- Purpose: closes the air end of a feedthrough's steel tube and holds two sealing sleeves.
- Tube: a step 18.0 mm across and 3.2 mm deep, with a ledge inside it down to a 16 mm bore. The plate's outer face, the datum, lies flush with the tube's end.
- Sleeves: two, 6.32 mm outside, 7.9 mm apart about the centre. Each is put in from the vacuum side, and its 7.2 mm ring comes to rest on the plate's inner face.
- All joints must be vacuum-tight. The sleeves are joined after the tube, in a cooler furnace run with a silver-based filler.
- 1 bar from outside; vacuum and 450 °C bakes inside.
- 1,000 a year.

Pressure hardly matters here. A 1.8 mm plate over 16 mm sees about 2.5 MPa, and about five times that across the line of the two holes, where only 3.2 mm of width remains.

What the plate needs is braze length and a firm seat. It is a shallow dish: 1.8 mm thick, with a skirt that makes it 3.2 mm deep at the rim. The skirt stands on the tube's ledge and gives the copper braze nearly twice the length that the bare plate would. The 16 mm hollow leaves room for the sleeves' rings, which reach 7.55 mm from the centre.

The outside is 17.92 mm and the holes are 6.4 mm, so both joints have a gap of 0.04 mm a side. The part is turned from blanks cut out of rolled 304L plate, with the holes drilled and reamed. Bar won't do: its inclusions run lengthwise, straight through the 1.8 mm between air and vacuum, and can leak. In plate they lie along the faces. Nickel plating lets the silver-based filler wet the steel.

The model, in CadQuery:

```python
"""End plate. z = 0 is the skirt's rim, on the tube's ledge; the outer face, the datum, is at z = 3.2."""

import cadquery as cq

BORE = 16
BRAZE_PLAY = 0.08
PLATE_SEAT = 18
PLATE_T, PLATE_SKIRT, PLATE_HOLE = 1.8, 3.2, 6.4
PLATE_D = PLATE_SEAT - BRAZE_PLAY
PITCH = 7.9

recess = cq.Workplane("XY").circle(BORE / 2).extrude(PLATE_SKIRT - PLATE_T)

plate = (
    cq.Workplane("XY")
    .circle(PLATE_D / 2)
    .extrude(PLATE_SKIRT)
    .cut(recess)
    .faces(">Z")
    .workplane(origin=(0, 0, PLATE_SKIRT))
    .pushPoints([(0, -PITCH / 2), (0, PITCH / 2)])
    .hole(PLATE_HOLE)
)

result = plate
```
